- A steered drive's motor wires leave a turning mast in a flat loop, 520 long, that sweeps as the drive steers ±90°. This part carries the loop.
- Datum: the steering axis, x forward, y left; heights from the top of the drive's bridge plate.
- Mast: turns with the drive, corners within 60 radius, top at height 7, where the wires leave it.
- Bridge: M5 threads at (-95, -85), (72, -85), (72, 145) and (-95, 0), each under a 4 mm spacer. The bridge ends at x = -106.
- Behind the bridge a chain runs up to height -0.5.
- The wires end in a clamp with two M4 screws 30 apart, near (-185, -110).
- Free room: x from -295 to 92, y from -140 to 177.
- Constant rubbing by the wires' braided sleeve.
- 120 a year.

A braided sleeve frays on anything rough, and the loop moves at every turn. So the surface matters most: stainless 304, brushed smooth and deburred. It cannot rust or shed paint under the wires.

The four M5 holes are countersunk from above, 90° to 11.2 mm, for countersunk M5 x 16 screws that lie flush. In plain holes the screws' heads would stand on the surface, 2.75 mm high even with button heads, where the sleeve can catch. The countersinks are 2.85 mm deep, which the 3 mm sheet just holds, and the screws reach 9 mm into the bridge.

A 3 mm sheet on the 4 mm spacers brings the top to height 7, level with the mast, so the wires cross without a step. The underside then passes 4.5 mm over the chain.

A 128 mm hole leaves 4 mm round the turning mast. The outline reaches back to x = -246 and left to y = 175, which gives the loop its floor inside the free room; the corners have 10 mm radii.

Two M4 threads at (-185, -110), turned by 80°, hold the clamp where the loop ends. The laser cuts outline and holes in one go; threads, countersinks and brushing follow.

CAD program (CadQuery, mm):

```python
"""Glide plate; z = 0 is its underside, at height 4 over the bridge."""

import cadquery as cq

SIDES = (1, -1)
CLEAR = {3: 3.4, 4: 4.5, 5: 5.5, 6: 6.6, 8: 9, 10: 11, 12: 12.5}  # clearance holes
SLEW_RACE = 124
GLIDE_T = 3
GLIDE_SCREWS = [(-95, -85), (72, -85), (72, 145), (-95, 0)]
GLIDE_CLAMP = cq.Workplane("XY", origin=(-185, -110, 0)).transformed(rotate=(0, 0, -80))
CLAMP_SCREWS = [(0, s * 15) for s in SIDES]

plate = (
    cq.Workplane("XY")
    .polyline([(-246, -126), (-140, -126), (-114, -100), (88, -100), (88, 175), (-196, 175), (-246, 125)])
    .close()
    .extrude(GLIDE_T)
    .edges("|Z")
    .fillet(10)
    .faces(">Z")
    .workplane(origin=(0, 0, GLIDE_T))
    .hole(SLEW_RACE + 4)
    .pushPoints(GLIDE_SCREWS)  # the screws lie flush, so that the sleeve can't catch
    .cskHole(CLEAR[5], 2 * 5.6, 90)
)
plate = plate.cut(GLIDE_CLAMP.pushPoints(CLAMP_SCREWS).circle(4 / 2).extrude(GLIDE_T))

result = plate
```
